Wrist and back of the hand for a toy robot that boxes. The piece closes the end of the forearm's servo and carries a separate moulded palm with fingers. It is in full view and gets knocked.

Datum: the elbow axis, x toward the fist.
1. Servo: tail face at x 26.5, y ±9.75, z -13 to 10.2. Both covers have 1.3 mm deep corner recesses, with 1.6 mm screws at x 24.5, y ±7.75.
2. Finger piece: butts at x 34.5 and lies on the plane z -3.8, reaching x 58.3 and y ±10. A rib under it, x 42.5 to 56.5, 10 mm wide and 1.8 deep, locates it. It takes two 2 mm screws, 6 mm long, along x at y ±3.5, z -1.7. They shouldn't show.
3. Load: 20 N at the fist's end, x 58.5, any direction.

Yearly need: 60,000, one shape for both hands.

ABS moulds with a good visible surface and takes knocks, and the load allows it: 20 N × 32 mm = 0.64 N m at the servo's tail, or 41 N a side over 15.5 mm. Four tabs share that under the servo's screws, at about 9 MPa beside each hole.

The wrist is an 8 mm band that stands slightly proud of the servo all round. It is hollow toward the servo, with a 1.8 mm end wall. The finger piece's screws go through that wall from inside, so the servo hides their heads once it is fitted.

From the wrist a 6.2 mm thick plate runs on to x 58.5, widening to 21 mm to cover the fingers from behind. A slot in it takes the locating rib with 0.1 mm at each side, so sideways blows go into the plate and not the screws. The shape is even from side to side, which lets it serve either hand.

A groove on each side of the slot keeps sink marks off the back of the hand. Without it these borders would be solid, 6.2 mm deep and up to 5.4 mm wide, where ABS should stay within about 3.5 mm. The grooves are sunk from the finger side, 2.8 mm deep like the slot. They follow the plate's edge, leave 1.8 mm walls on both sides and 3.4 mm under them, and run out toward the wrist, where the borders are narrower. A sideways blow of 20 N presses the rib's end on the wall beside it with 20 N × 16 mm / 14 mm = 23 N. That bends the wall at about 16 MPa, even if only 5 mm of its length bears.

CAD program (CadQuery, mm):

```python
"""Cuff."""

import math
import cadquery as cq

DRAFT = 0.6
NOSE = -8.5
TAIL = 26.5
HALF = 9.75
BACK = -13
TOP = 10.2
CORNER_IN = 2
RECESS = 1.3
TAB_R = 1.7
CORNERS = [(TAIL - CORNER_IN, s * (HALF - CORNER_IN)) for s in (1, -1)]
CASE_CLEAR = 1.8
FIT = 0.1
CLEAR = 2.2
CUFF_END, CUFF_Z, HAND_Z = 34.5, (-13.8, 11), (-10, -3.8)
HAND = [(33, 7), (38, 7.5), (46, 10.5), (58.5, 10.5)]
GROOVE, GROOVE_R = [(41.5, 6.9), (46.3, 8.7), (56.4, 8.7), (56.4, 6.9)], [0.4, 4, 1.3, 0.4]  # SHELL from the slot and from the hand's edge
PALM_END = 45
PALM_T = 4.2
SPINE, PALM_SCREWS = (42.5, 56.5, 5, 1.8), (-3.5, 3.5)
SHELL = 1.8


def outline(points, radii):
    """A polygon, with one corner radius for each corner."""
    face = cq.Face.makeFromWires(cq.Wire.makePolygon([cq.Vector(x, y, 0) for x, y in points], close=True))
    for (x, y), radius in zip(points, radii):
        if radius:
            vertex = min(face.Vertices(), key=lambda v: math.hypot(v.X - x, v.Y - y))
            face = face.fillet2D(radius, [vertex])
    return face.outerWire()


def pad(wire, start, end, draft=0):
    """Extrudes an outline from one level to another, narrowing by the draft."""
    base = wire.moved(cq.Location((0, 0, start)))
    if not draft:
        return cq.Workplane("XY").add(base).toPending().extrude(end - start)
    inset = abs(end - start) * math.tan(math.radians(draft))
    tip = wire.offset2D(-inset, "intersection")[0].moved(cq.Location((0, 0, end)))
    return cq.Workplane(obj=cq.Solid.makeLoft([base, tip], True))


def tab_outline(out_x=0.0, out_y=0.0):
    """The patch from a corner screw out to the case's edges."""
    x, y = CORNERS[0]
    x0, x1, y0, y1 = x - TAB_R, x + CORNER_IN + out_x, y - TAB_R, y + CORNER_IN + out_y
    return outline([(x0, y0), (x1, y0), (x1, y1), (x0, y1)], [TAB_R, 0, 0, 0])


def hand_outline(inset=0.0):
    side = [(x - inset * (x > PALM_END + 5), y - inset) for x, y in HAND]
    return outline([*[(x, -y) for x, y in side], *reversed(side)], [0, 4, 6, 3.5, 3.5, 6, 4, 0])


def cuff_room():
    z0, z1 = BACK + RECESS, TOP - RECESS
    profile = cq.Sketch().rect(2 * (HALF - SHELL), z1 - z0).vertices().fillet(1).reset()
    return (
        cq.Workplane("YZ", origin=(TAIL, 0, (z0 + z1) / 2))
        .placeSketch(profile)
        .extrude(CUFF_END - SHELL - TAIL, taper=1)
    )


def make_cuff():
    _, end, half, deep = SPINE
    band = outline([(TAIL - 1, -HALF - 0.2), (CUFF_END, -HALF - 0.2), (CUFF_END, HALF + 0.2), (TAIL - 1, HALF + 0.2)], [0, 1.5, 1.5, 0])
    cuff = pad(band, HAND_Z[1], CUFF_Z[0], DRAFT).union(pad(band, HAND_Z[1], CUFF_Z[1], DRAFT))
    cuff = cuff.union(pad(hand_outline(), HAND_Z[1], HAND_Z[0] + 2, 2))
    cuff = cuff.union(pad(hand_outline(0.15), HAND_Z[0] + 2, HAND_Z[0], 40))
    cuff = cuff.cut(
        cq.Workplane("XY", origin=(0, 0, CUFF_Z[0]))
        .box(TAIL, 4 * HALF, CUFF_Z[1] - CUFF_Z[0], centered=(False, True, False))
    )
    cuff = cuff.cut(cuff_room())

    # Tabs that lie in a servo's corner recesses, under its screws.
    for level in (BACK, TOP - RECESS):
        tab = pad(tab_outline(out_x=0.5, out_y=-0.15), level, level + RECESS)
        holes = cq.Workplane("XY", origin=(0, 0, level)).pushPoints(CORNERS).circle(CASE_CLEAR / 2).extrude(RECESS)
        cuff = cuff.union(tab).union(tab.mirror("XZ")).cut(holes)

    x0, x1 = CUFF_END + 2, end + FIT
    slot = (
        cq.Workplane("XY", origin=((x0 + x1) / 2, 0, HAND_Z[1]))
        .rect(x1 - x0, 2 * (half + FIT))
        .extrude(-deep - 1)
        .edges("|Z")
        .fillet(0.5)
    )
    cuff = cuff.cut(slot)

    # they keep sink marks off the back of the hand
    groove = pad(outline([(x, -y) for x, y in GROOVE], GROOVE_R), HAND_Z[1], HAND_Z[1] - deep - 1, DRAFT)
    cuff = cuff.cut(groove).cut(groove.mirror("XZ"))

    screws = (
        cq.Workplane("YZ", origin=(TAIL, 0, 0))
        .pushPoints([(y, HAND_Z[1] + PALM_T / 2) for y in PALM_SCREWS])
        .circle(CLEAR / 2)
        .extrude(CUFF_END - TAIL)
    )
    return cuff.cut(screws)


result = make_cuff()
```
